- This is the outer ring of a small gerotor. It supplies a rotary vane vacuum pump with about 2.5 l/min of oil, at up to 1.7 bar.
- The ring turns freely in a grey iron pocket, 44 mm in diameter and 6 mm deep. A flat iron cover closes the pocket.
- The inner gear has four lobes, with tips at 14.46 mm radius and roots at 10.46 mm. It runs at 1430 rpm about an axis 2 mm above the pocket's centre, and drives the ring.
- The inner gear's flanks will be generated from the ring's tooth form, with 0.04 mm of clearance.
- Mineral oil at 10 to 80 °C, running day and night.
- 1,000 a year.

Four driving lobes call for five in the ring, which then turns at 1430 × 4/5 = 1,144 rpm.

The lobes are arcs of 6.5 mm radius centred on a 19 mm radius, so their tips stand at 12.5 mm. The inner tips pass there at 14.46 − 2 = 12.46 mm, and oil seals the 0.04 mm between. On the other side the inner tips reach 16.46 mm. Roots at 17.5 mm clear them by 1 mm.

The ring is 43.92 mm across and 5.92 mm thick, which leaves 0.08 mm of play in the pocket both ways. Each chamber between two lobes shrinks by about 74 mm² from its largest to its smallest, and four do so in a turn of the inner gear. Delivery before leakage is about 4 × 74 × 5.92 = 1,750 mm³ a turn, or 2.5 l/min.

Behind the roots 4.46 mm of wall remains. At 1.7 bar it carries only 0.17 × 17.5 / 4.46 = 0.7 N/mm².

All walls are straight and the thickness is constant, so the ring can be pressed and sintered with its inner lobes formed. It is then hardened against sliding wear and ground to its running clearances.

The model, in FreeCAD:

```python
"""Outer gear."""

import math

import FreeCAD as App
import Part
from FreeCAD import Vector

END_PLAY = 0.08
GEAR_D = 44
GEAR_T = 6
LOBES = 5
LOBE_CIRCLE = 19
LOBE_R = 6.5
GEAR_ROOT = 17.5
FILLET_R = 2.2


def flip(p):
    return Vector(p.x, -p.y, p.z)


def arc(start, middle, end):
    return Part.Arc(start, middle, end).toShape()


def outer_gear_outline():
    # One lobe on +x, with a fillet on each side and the root arc that follows
    lobe = Vector(LOBE_CIRCLE, 0, 0)
    to_root = GEAR_ROOT - FILLET_R
    to_lobe = LOBE_R + FILLET_R
    angle = math.acos((LOBE_CIRCLE**2 + to_root**2 - to_lobe**2)
                      / (2 * LOBE_CIRCLE * to_root))
    center = Vector(to_root * math.cos(angle), to_root * math.sin(angle), 0)

    # Tangent points of the fillet, and the middle of its arc
    on_root = center * (GEAR_ROOT / to_root)
    on_lobe = lobe + (center - lobe) * (LOBE_R / to_lobe)
    outward = (on_root - center) + (on_lobe - center)
    middle = center + outward * (FILLET_R / outward.Length)

    half_pitch = math.pi / LOBES
    root_middle = Vector(GEAR_ROOT * math.cos(half_pitch),
                         GEAR_ROOT * math.sin(half_pitch), 0)
    next_angle = 2 * half_pitch - angle
    root_end = Vector(GEAR_ROOT * math.cos(next_angle),
                      GEAR_ROOT * math.sin(next_angle), 0)

    pitch = [
        arc(flip(on_root), flip(middle), flip(on_lobe)),
        arc(flip(on_lobe), Vector(LOBE_CIRCLE - LOBE_R, 0, 0), on_lobe),
        arc(on_lobe, middle, on_root),
        arc(on_root, root_middle, root_end),
    ]
    edges = []
    for i in range(LOBES):
        for edge in pitch:
            edges.append(edge.rotated(Vector(0, 0, 0), Vector(0, 0, 1),
                                      -90 + i * 360 / LOBES))
    return Part.Face(Part.Wire(edges))


thickness = GEAR_T - END_PLAY
gear = Part.makeCylinder((GEAR_D - END_PLAY) / 2, thickness)
gear = gear.cut(outer_gear_outline().extrude(Vector(0, 0, thickness)))

result = gear
Part.show(result)
```
